- Joins three things on a slow vertical lift: the carriage plate, the ball nut that moves it, and the plate that carries the ampoule's post.
- Datum: screw axis, at the top of the nut's flange.
- Ball nut: flange of 64 mm diameter under the shelf, four M6 threads on a 36 mm square. The screw is 16 mm.
- Carriage plate: upright face 35 mm to the left, 120 mm wide. It has holes for M8 screws at ±30 and ±48 mm and for 5 mm dowels at ±12 mm, all 10 mm above the datum.
- Post plate: underside 10 mm above the datum, starting 49 mm to the right; two M6 screws 72 mm to the right, at ±29 mm. The post itself stands at 124 mm.
- Load in a jam: 2,100 N at the post against the nut, 260 N m in all. The drive's rated thrust is 1,500 N.
- Room air. 12 a year.

The jam bends the shelf between post and nut, so it is thick where the moment is large and thin where the post plate needs the height. I mill it from 6061-T6, 120 mm wide and 134 mm long.

The body is 20 mm thick. Across the 20 mm hole for the screw, 260 N m gives about 39 MPa. From 47 mm right of the screw on, a tongue of 10 mm remains. At the step, 2,100 N × 77 mm gives 81 MPa, against a yield near 240 MPa.

The end face is the weak joint, being only 20 mm high. Four M8 screws with about 15 kN each hold it shut up to 200 N m (60 kN × 20 mm / 6). The rated thrust makes 186 N m. At 260 N m one edge starts to open, but each screw then needs only about 7 kN. The M8 threads are 23 mm deep, because aluminium needs the length. Two dowel holes keep the shelf square to the plate.

The part in OpenSCAD (millimetres):

```openscad
// Carriage shelf.

$fn = 96;

M6 = 6;
M8 = 8;
CLEAR_M6 = 6.6;  // holes for screws
COLUMN_FACE = -203;
SEAT_DEPTH = 1;
SEAT_X = COLUMN_FACE - SEAT_DEPTH;
DOWEL_HOLE_L = 11;
DOWEL_PRESS = 4.98;
SCREW_X = -124;
SHELF_WAY = 20;
NUT_HOLES = [36, 36];
BLOCK_H = 30;
CARRIAGE_W = 120;
CARRIAGE_T = 15;
CARRIAGE_X = SEAT_X + BLOCK_H;
SHELF_T = 20;
SHELF_STEP_X = -77;
SHELF_END_X = -25;
TONGUE_T = 10;
SHELF_SCREW_YS = [30, 48];
SHELF_HOLE_L = 23;
SHELF_DOWEL_Y = 12;
POST_SCREW_X = -52;
POST_SCREW_Y = 29;
BOTH = [-1, 1];

// The shelf's frame has its origin at SCREW_X.
BACK_X = CARRIAGE_X + CARRIAGE_T - SCREW_X;
STEP_X = SHELF_STEP_X - SCREW_X;
END_X = SHELF_END_X - SCREW_X;
eps = 0.01;

// A hole down through the full thickness t, from z = 0 up.
module through_hole(d, t) {
    translate([0, 0, -eps])
        cylinder(d = d, h = t + 2 * eps);
}

// A blind hole into the back face, at mid-thickness.
module back_hole(y, d, depth) {
    translate([BACK_X - eps, y, SHELF_T / 2])
        rotate([0, 90, 0])
            cylinder(d = d, h = depth + eps);
}

// The plate, stepped down to its tongue.
module blank() {
    rotate([90, 0, 0])
        linear_extrude(CARRIAGE_W, center = true)
            polygon([
                [BACK_X, 0],
                [END_X, 0],
                [END_X, TONGUE_T],
                [STEP_X, TONGUE_T],
                [STEP_X, SHELF_T],
                [BACK_X, SHELF_T]
            ]);
}

module shelf() {
    difference() {
        blank();

        through_hole(SHELF_WAY, SHELF_T);

        // nut screws
        for (a = BOTH, b = BOTH)
            translate([a * NUT_HOLES[0] / 2, b * NUT_HOLES[1] / 2, 0])
                through_hole(CLEAR_M6, SHELF_T);

        // shelf screws
        for (s = BOTH, y = SHELF_SCREW_YS)
            back_hole(s * y, M8, SHELF_HOLE_L);

        // shelf dowels
        for (s = BOTH)
            back_hole(s * SHELF_DOWEL_Y, DOWEL_PRESS, DOWEL_HOLE_L);

        // post screws
        for (s = BOTH)
            translate([POST_SCREW_X - SCREW_X, s * POST_SCREW_Y, 0])
                through_hole(M6, TONGUE_T);
    }
}

shelf();
```
